Inside the electrics box of an orchard cart, a 14 kg battery is strapped down, and at each of its two ends a stop must guide it as it is lowered in and keep it from creeping sideways. Each stop stands on the box's 2 mm aluminium floor, facing the battery across a 5.5 mm gap filled by a foam pad 30 mm high, 130 long and 6 thick, and may reach 35 mm out from the battery's end. A skid pushes the battery sideways with about 110 N; the inside stays dry, and 100 stops are used a year.

An angle does this: an upright for the pad and a foot to weld down. I cut it from 2 mm 5052, the same thickness as the floor so both heat alike at the weld, and give it one bend.

The angle is 130 mm long, as long as the pad. Its height of 34 mm is the pad's 30 plus the 4 mm that sheet and bend take up at the foot, so the pad lies on flat metal. The foot points away from the battery and is 20 mm deep. With the gap that is 25.5 mm from the battery's end, inside the room given.

With 110 N acting at the pad's middle, about 17 mm above the foot, the upright sees 1.9 N m. Over 130 x 2 mm that is 22 MPa. There are no holes or screws, so nothing pierces the floor.

CAD program (build123d, mm):

```python
"""Battery chock."""

from build123d import *

STRAP_W = 30
STRAP_T = 2
CUSHION_L = 130
CHOCK_FOOT, CHOCK_H = 20, STRAP_W + 2 * STRAP_T


def strip(middle, thickness, bend):
    """The section of a bent sheet from the corners of its middle line."""
    with BuildSketch() as section:
        with BuildLine():
            FilletPolyline(*middle, radius=bend + thickness / 2)
        trace(line_width=thickness)
    return section.sketch


section = strip([(CHOCK_FOOT, STRAP_T / 2), (STRAP_T / 2, STRAP_T / 2), (STRAP_T / 2, CHOCK_H)], STRAP_T, STRAP_T)
with BuildPart() as part:
    with BuildSketch(Plane.XZ):
        add(section)
    extrude(amount=CUSHION_L / 2, both=True)

result = part.part
```
